On the head of a lifting mast, a stub axle carries a chain pulley out from a 20 mm steel plate with a 30 mm hole. Work from the plate's inner face. The chain's centre line is 24 mm away. The pulley is 36 mm wide, runs on two 6206 bearings, 30 mm bore, and must be held endways. The two strands of chain together press down with 16 kN. On one of the two axles a hose pulley follows, on an M10 shoulder screw in the axle's end; its near face must run 48.5 mm from the plate with 0.5 mm of play on each side. Nothing supports the far end. Make 300 a year, all alike.

The axle is a cantilever, so the root decides. At the plate's face the moment is 16 kN × 24 mm = 384 N m. The spigot in the hole is 29.8 mm thick, which gives 148 MPa even without help from the shoulder that rests on the plate. S355 carries that and welds well, so the axle is turned from bar and welded into its plate.

A 38 mm shoulder, 6 mm long, sets the pulley's middle on the chain's line. Then come 36 mm of 30 mm seat and a 28.6 mm groove for a standard circlip. The axle ends at 48 mm, where the shoulder screw seats and leaves the hose pulley its 0.5 mm.

The M10 thread is 20 mm deep. Its drilled core ends 23.5 mm from the plate, well away from the root. Both axles get it, so there is only one part to keep.

The model, in build123d:

```python
"""Pulley axle."""

import math
from build123d import *

HALF_WIDTH, SHEET = 450, 6
INSIDE = HALF_WIDTH - SHEET
FOOT_BLOCK_T = 50
RAIL_X = INSIDE - FOOT_BLOCK_T
RAIL_FLANGE = 50
PLATE = 20  # most heavy plate
INNER_X = RAIL_X - RAIL_FLANGE - 5
CHAIN_X = 265
PULLEY_W = 36
PULLEY_BEARING = (30, 62, 16)
AXLE_SHOULDER = INNER_X - RAIL_FLANGE - CHAIN_X - PULLEY_W / 2
AXLE_END = AXLE_SHOULDER + PULLEY_W + 6
PITCH = {3: 0.5, 4: 0.7, 5: 0.8, 6: 1, 8: 1.25, 10: 1.5, 12: 1.75, 16: 2, 20: 2.5}
CIRCLIP = {30: (28.6, 1.5), 40: (37.5, 1.75)}  # DIN 471: groove, thickness
DOWN = (0, 0, -1)


def sin(angle):
    return math.sin(math.radians(angle))


def tan(angle):
    return math.tan(math.radians(angle))


def facing(point, way):
    """The place at a point, with z along a way."""
    return Location(Plane(point, z_dir=way))


def outline(corners):
    """A flat face through corners (x, y) or (x, y, radius)."""
    points, turns = [Vector(*c[:2]) for c in corners], []
    for k, corner in enumerate(corners):
        p, radius = points[k], corner[2] if len(corner) > 2 else 0
        back, on = (points[k - 1] - p).normalized(), (points[(k + 1) % len(points)] - p).normalized()
        half = back.get_angle(on) / 2
        turns.append((p + back * (radius / tan(half)), p + (back + on).normalized() * (radius / sin(half) - radius), p + on * (radius / tan(half))) if radius else (p,))
    edges = []
    for before, turn in zip(turns[-1:] + turns, turns):
        edges += [Edge.make_line(before[-1], turn[0])] if (before[-1] - turn[0]).length > 1e-6 else []
        edges += [Edge.make_three_point_arc(*turn)] if len(turn) == 3 else []
    face = Face(Wire(edges))
    return face if face.normal_at().Z > 0 else -face


def rod(diameter, start, way, length, mode=Mode.ADD):
    with Locations(facing(start, way)):
        Cylinder(diameter / 2, length, align=(Align.CENTER, Align.CENTER, Align.MIN), mode=mode)


def bore(diameter, start, way, length):
    rod(diameter, start, way, length, Mode.SUBTRACT)


def blind_thread(diameter, start, way, length):
    bore(diameter, start, way, length)
    bore(diameter - PITCH[diameter], start, way, length + 3 * PITCH[diameter])


def spun(profile, mode=Mode.ADD):
    """Revolves corners (radius, z) about z."""
    revolve(Plane.XZ * outline(profile), Axis.Z, mode=mode)


def grooved_end(diameter, seat_end, end):
    """Corners of a bearing seat from its circlip groove to its chamfered end."""
    radius, (groove, clip) = diameter / 2, CIRCLIP[round(diameter)]
    return [(radius, seat_end), (groove / 2, seat_end), (groove / 2, seat_end + clip + 0.1), (radius, seat_end + clip + 0.1), (radius, end - 1), (radius - 1, end)]


seat = PULLEY_BEARING[0] / 2
with BuildPart() as axle:
    spun([(0, -PLATE), (seat - 1.1, -PLATE), (seat - 0.1, 1 - PLATE), (seat - 0.1, 0), (seat + 4, 0), (seat + 4, AXLE_SHOULDER), (seat, AXLE_SHOULDER),
          *grooved_end(2 * seat, AXLE_SHOULDER + PULLEY_W, AXLE_END), (0, AXLE_END)])
    blind_thread(10, (0, 0, AXLE_END), DOWN, 20)

result = axle.part
```
